At two joints of a robot arm, three belt idlers side by side must be built into one unit that is drawn into a box-shaped arm, 72 mm wide inside, before the joint's 29.99 mm shaft is pushed through; this part carries them. Each idler turns on a bearing of 35 mm bore and 10 mm width, centred at -23.5, 0 and +23.5 mm from the middle, with loose 13.5 mm spacers between, and a pressed collar of 34.96 mm bore and 6.5 mm width closes the stack at the positive end. The joint's clamped stack meets this part at ±35 mm, each idler pulls with up to about 1 kN, and 240 are needed a year.

The unit must hold together without its shaft and later become part of the clamped stack. A steel tube does both. It is 70 mm long, 1 mm short of the arm's wall at each end, so it bears on the turned neighbours and never on the raw box.

The bore is 30.04 mm, which lets the 29.99 mm shaft slide through with 0.05 mm of play. The outside is 35 mm for the bearings. That leaves a wall of only 2.5 mm, but the shaft backs it along its whole length, so the idlers' 1 kN does not bend it.

At one end a shoulder 39 mm across and 6.5 mm wide stops the first bearing. Bearings and spacers follow from the other end, where the collar closes the stack flush at 35 mm. C45 is no stiffer than mild steel, but its higher yield point gives the thin wall more reserve under clamping. Turning from tube saves boring out most of a solid bar.

The model, in build123d:

```python
"""Idler sleeve. Carries three idlers as one cartridge, through which the joint's shaft is pushed. It is 2 mm shorter than the tube is wide inside, and bears on turned faces only."""

from build123d import *

LEAD_IN = 0.5  # chamfer on the edges of turned pieces
SLIP = 0.04  # play of the sliding seat, added to the bore
SHAFT = 30
IDLER_BEARING = (35, 47, 10)
SLEEVE_D = 39
IDLER_W = 23
IDLER_PITCH = 23.5


def half_section(outside, inside=None, edge=LEAD_IN):
    """What is revolved to a turned piece. outside, inside: z, diameter, z, diameter, ... z, with z rising; a pair of diameters is a cone. Square outer edges get a chamfer."""
    def chain(steps):
        ends = [(d if isinstance(d, tuple) else (d, d), z0, z1) for z0, d, z1 in zip(steps[::2], steps[1::2], steps[2::2])]
        points = [Vector(d / 2, z) for pair, z0, z1 in ends for d, z in zip(pair, (z0, z1))]
        return [p for p, q in zip(points, points[1:] + [None]) if q is None or p != q]

    corners, points = chain(outside) + chain(inside or (outside[0], 0, outside[-1]))[::-1], []
    for before, here, after in zip(corners[-1:] + corners[:-1], corners, corners[1:] + corners[:1]):
        u, v = (here - before).normalized(), (after - here).normalized()
        broken = edge and here.X > 0 and u.cross(v).Z > 0.999 and min((here - before).length, (after - here).length) > 2.4 * edge
        points += [here - u * edge, here + v * edge] if broken else [here]
    with BuildSketch(Plane.XZ) as sketch:
        Polygon(*points, align=None)
    return sketch.sketch


IDLER_FACE, SLEEVE_END = IDLER_BEARING[2] / 2, IDLER_PITCH + IDLER_W / 2

with BuildPart() as sleeve:
    revolve(half_section((-SLEEVE_END, SLEEVE_D, -IDLER_PITCH - IDLER_FACE, IDLER_BEARING[0], SLEEVE_END), (-SLEEVE_END, SHAFT + SLIP, SLEEVE_END)))

result = sleeve.part
```
